- Needed: 1,200 a year, four to a robot, one at each pivot of its levelling links.
- It draws a hinge pin tight into an aluminium lever and closes the hole behind it.
- Datum: the pin's axis and the lever's milled face.
- Lever: a round boss, about 98 mm across, with a through bore of 40 mm.
- Pin: 40 mm in diameter. Its end lies 0.5 mm below the face and has an M10 thread, 28 mm deep, in the middle. A shoulder at its far end clamps a bearing.
- The link's pull acts across the pin, so this piece takes only the screw's clamping force.
- Another link passes 12 mm in front of the face, and nothing may stand out further.
- Outdoors-like wet: the hall is hosed down.

The washer spans a 40 mm hole and is pulled in at its middle, so it is bent like a small plate. That asks for steel, and for thickness at the centre. I turn it from C45: a rim of 92 mm, 4 mm thick, and a raised middle of 56 mm, 8 mm thick in all, which overlaps the bore's edge by 8 mm all round.

The rim rests on about 5,000 mm² of the aluminium boss, which keeps the pressure low. Because the pin ends 0.5 mm below the face, the washer always bears on the boss and really pulls.

With 12 mm to the passing link, a cap screw's head on top would strike. The hole is therefore countersunk for an M10 screw. The cone is 5.7 mm deep and stays inside the 8 mm, the head lies flush, and 4 mm remain free. The outside is painted, the seat masked.

The part in CadQuery (millimetres):

```python
"""Pin washer."""

import cadquery as cq

CHAMFER = 1
SCREW = 10
CLEARANCE = 11
COUNTERSINK = 2.24  # ISO 10642: head across over thread

result = (
    cq.Workplane("XY")
    .circle(92 / 2)
    .extrude(4)
    .edges("%CIRCLE")
    .chamfer(CHAMFER)
    .faces(">Z")
    .workplane()
    .circle(56 / 2)
    .extrude(4)
    .faces(">Z")
    .edges()
    .chamfer(CHAMFER)
    .faces(">Z")
    .workplane()
    .cskHole(CLEARANCE, COUNTERSINK * SCREW, 90)
)
```
